People lean on the front corners of our delivery robot's deck, which is a formed plastic shell only 3 mm thick. Under the left corner we want a prop that catches the shell before it is overstrained. One a robot, 100 a year.

Datum: the robot's middle at floor level, x to the left, y to the rear.

- Below: an arm of 12.7 mm aluminium plate, its top at z = 370.5. It offers a pad 44 mm wide and 58 mm long around (228, -351), and can be drilled and tapped.
- Above: the shell's underside, a double-curved surface that falls toward the front and the outside; you will get it as a surface file. Over the pad's inner side it is level, at z = 436: there the shell has a round seat for a card reader, 50 mm across around (200, -350), and the reader's lead comes down through its middle.

The shell varies a little from one forming to the next. It must not rattle on the prop or be pushed up by it. Load: 400 N from above. The prop is out of sight, in a dry space, and goes on before the shell.

The top has to match a double-curved surface, and only 100 are needed. Nylon powder printing makes that shape without a tool and without support marks, and PA12 is tough enough to take a sudden lean.

The prop is an open cup, 42 x 56 mm in plan, which fits the pad. Its rim follows the shell's underside 1 mm below it. That gap absorbs the scatter of forming and prevents rattle; under a hand the shell gives by 1 mm and then rests on the rim. A rim spreads the load along a line round the corner, where a single post would press one spot.

The walls are 4 mm thick, about 665 mm² in plan, so 400 N spread round the rim gives 0.6 N/mm². The 6 mm floor has two 4.5 mm holes, 28 mm apart, for M4 screws into the plate. They are reached through the open top before the shell goes on. Nobody sees it, so it stays unpainted.

The model, in CadQuery:

```python
"""Left saddle."""

import math
import cadquery as cq

WALL = 3
TRAY_Z = 346
TRAY_GAP = 4
BASE_T = 4.76
MEMBER_H = 44.45
BASE_Z = TRAY_Z + WALL + TRAY_GAP
BASE_TOP = BASE_Z + BASE_T
SEAT_Z = BASE_TOP + MEMBER_H
RIM_EDGE = [(366, 0), (372, 0.4), (378, 2), (386, 6), (394, 11.5), (399, 16), (401.4, 21), (SEAT_Z, 27)]
DECK_FLAT = 60  # the front's bow begins this far from the robot's middle
DECK_ROW = (301, -427, -307, 307, 427, 92, 92, 27, 27)
NOSE_ROWS = [(366, 301.3, -427.3, -307, -300, -262, 92, 30, 27, 0), (380, 300, -427, -310, -304, -274, 92, 28, 29, 0), (395, 296, -426.6, -317, -312, -288, 92, 28, 36, 0),
             (408, 289, -426.2, -324, -319, -296, 92, 30, 48, 0), (420, 275, -425.9, -329, -324, -300, 88, 34, 60, 0), (430, 250, -425.6, -334, -329, -304, 80, 40, 72, 0),
             (437, 210, -425.4, -340, -335, -309, 70, 44, 70, 0), (442, 160, -425.3, -350, -345, -316, 58, 44, 54, 0), (447, 120, -425.2, -366, -361, -328, 46, 40, 28, 0),
             (454, 97, -425, -383, -377, -341, 34, 33, 7, 0), (464, 89, -424.8, -393, -385, -350, 29, 29, 0, 0), (475, 85.5, -424.5, -396, -387, -355, 27, 28, 0, 0)]
START_AT, START_SEAT, READER_AT, READER_SEAT = (-172, -350), 438, (200, -350), 439
SADDLE_AT, SADDLE, SADDLE_WALL, SADDLE_FLOOR, SADDLE_HOLES, SADDLE_PLAY = (228, -351), (42, 56), 4, 6, 14, 1  # a prop under each corner of the deck's nose, which lands on it at 20 N
MAST_Z = 475
MAST_PLATE_T = 12.7
FOOT_Z = BASE_TOP + MAST_PLATE_T


def sin(a):
    return math.sin(math.radians(a))


def cos(a):
    return math.cos(math.radians(a))


def even(rows, count):
    """Rows at even steps, on curves that pass through the given ones and never overshoot them."""
    steps = [math.hypot(b[0] - a[0], max(abs(v - u) for u, v in zip(a[1:6], b[1:6]))) ** 0.5 for a, b in zip(rows, rows[1:])]
    rates = [[(v - u) / h for u, v in zip(a, b)] for a, b, h in zip(rows, rows[1:], steps)]
    slopes = [rates[0], *([2 * p * q / (p + q) if p * q > 0 else 0 for p, q in zip(a, b)] for a, b in zip(rates, rates[1:])), rates[-1]]
    out = []
    for i in range(count):
        s, k = i * sum(steps) / (count - 1), 0
        while k < len(steps) - 1 and s > steps[k]:
            s, k = s - steps[k], k + 1
        t, h = s / steps[k], steps[k]
        out.append([(1 + 2 * t) * (1 - t) ** 2 * a + t * (1 - t) ** 2 * h * p + t * t * (3 - 2 * t) * b + t * t * (t - 1) * h * q for a, b, p, q in zip(rows[k], rows[k + 1], slopes[k], slopes[k + 1])])
    return out


def section(z, half, front, side0, side1, rear, round0, round1, bow0, bow1):
    """Points round one row: eight runs of eight, for the ends, corners and sides."""
    def end(tip, side, wide, bow):
        run = [((half - wide) * (k / 4 - 1), 1) for k in range(8)] + [(half - wide + wide * sin(k * 11.25), cos(k * 11.25)) for k in range(9)]
        run = [(-x, full) for x, full in run[:8:-1]] + run
        return [cq.Vector(x, side + (tip - side + bow * (max(0, abs(x) - DECK_FLAT) / (half - DECK_FLAT)) ** 2) * full, z) for x, full in run]

    nose, tail = end(front, side0, round0, bow0), end(rear, side1, round1, -bow1)[::-1]
    return [*nose, *(nose[-1] + (tail[0] - nose[-1]) * (k / 8) for k in range(1, 8)), *tail, *(tail[-1] + (nose[0] - tail[-1]) * (k / 8) for k in range(1, 8))]


def body(rows, wall=0, past=(0, 0), count=12):
    """A smooth solid through level rows. With wall: the room inside it, whose first and last rows move by past along z."""
    grid = [section(*row) for row in even(rows, count)]
    rising, wires = math.copysign(1, rows[-1][0] - rows[0][0]), []
    for j, loop in enumerate(grid):
        if wall:
            below, above = grid[max(j - 1, 0)], grid[min(j + 1, count - 1)]
            loop = [p - ((loop[(i + 1) % 64] - p).normalized() + (p - loop[i - 1]).normalized()).cross(above[i] - below[i]).normalized() * (wall * rising) for i, p in enumerate(loop)]
            if j in (0, count - 1):
                loop = [cq.Vector(p.x, p.y, grid[j][0].z + past[j > 0]) for p in loop]
        wires.append(cq.Wire.assembleEdges([cq.Edge.makeSpline((loop + loop[:1])[k:k + 9], parameters=list(range(9))) for k in range(0, 64, 8)]))
    return cq.Solid.makeLoft(wires)


def inset_rows(edge, short=0):
    half, front, side0, side1, rear, round0, round1, bow0, bow1 = DECK_ROW
    return [(z, half - d, front + d + short, side0 + short, side1, rear - d, round0 - 0.9 * d, round1 - 0.9 * d, bow0, bow1) for z, d in edge]


CLEAR = {3: 3.4, 4: 4.5, 5: 5.5, 6: 6.6, 8: 9}


def deck_body(wall):
    reader, start = READER_SEAT - wall, START_SEAT - wall
    return (
        cq.Workplane(obj=body(inset_rows(RIM_EDGE, 12), wall, (-1, -wall)))
        .union(cq.Workplane(obj=body(NOSE_ROWS, wall, (-1, 1), 26)))
        # level seats for the card reader and the start button
        .union(cq.Workplane(obj=cq.Solid.makeCone(39 - wall / 2, 26.5 - wall / 2, 18, cq.Vector(*READER_AT, reader - 18))))
        .cut(cq.Workplane(obj=cq.Solid.makeCone(25.5 + wall / 8, 49.5 + wall / 8, 6, cq.Vector(*READER_AT, reader))))
        .cut(cq.Workplane(obj=cq.Solid.makeCone(16 + wall / 4, 32 + wall / 4, 8, cq.Vector(*START_AT, start))))
    )


def rounded_block(z, wall):
    return (
        cq.Workplane("XY", origin=(*SADDLE_AT, z))
        .box(SADDLE[0] - 2 * wall, SADDLE[1] - 2 * wall, MAST_Z - z, centered=(True, True, False))
        .edges("|Z")
        .fillet(10 - wall)
    )


room = deck_body(WALL)
cup = (
    rounded_block(FOOT_Z, 0)
    .cut(rounded_block(FOOT_Z + SADDLE_FLOOR, SADDLE_WALL))
    .intersect(room.translate((0, 0, -SADDLE_PLAY)))
)
holes = (
    cq.Workplane("XY", origin=(*SADDLE_AT, FOOT_Z))
    .pushPoints([(0, -SADDLE_HOLES), (0, SADDLE_HOLES)])
    .circle(CLEAR[4] / 2)
    .extrude(SADDLE_FLOOR)
)

result = cup.cut(holes)
```
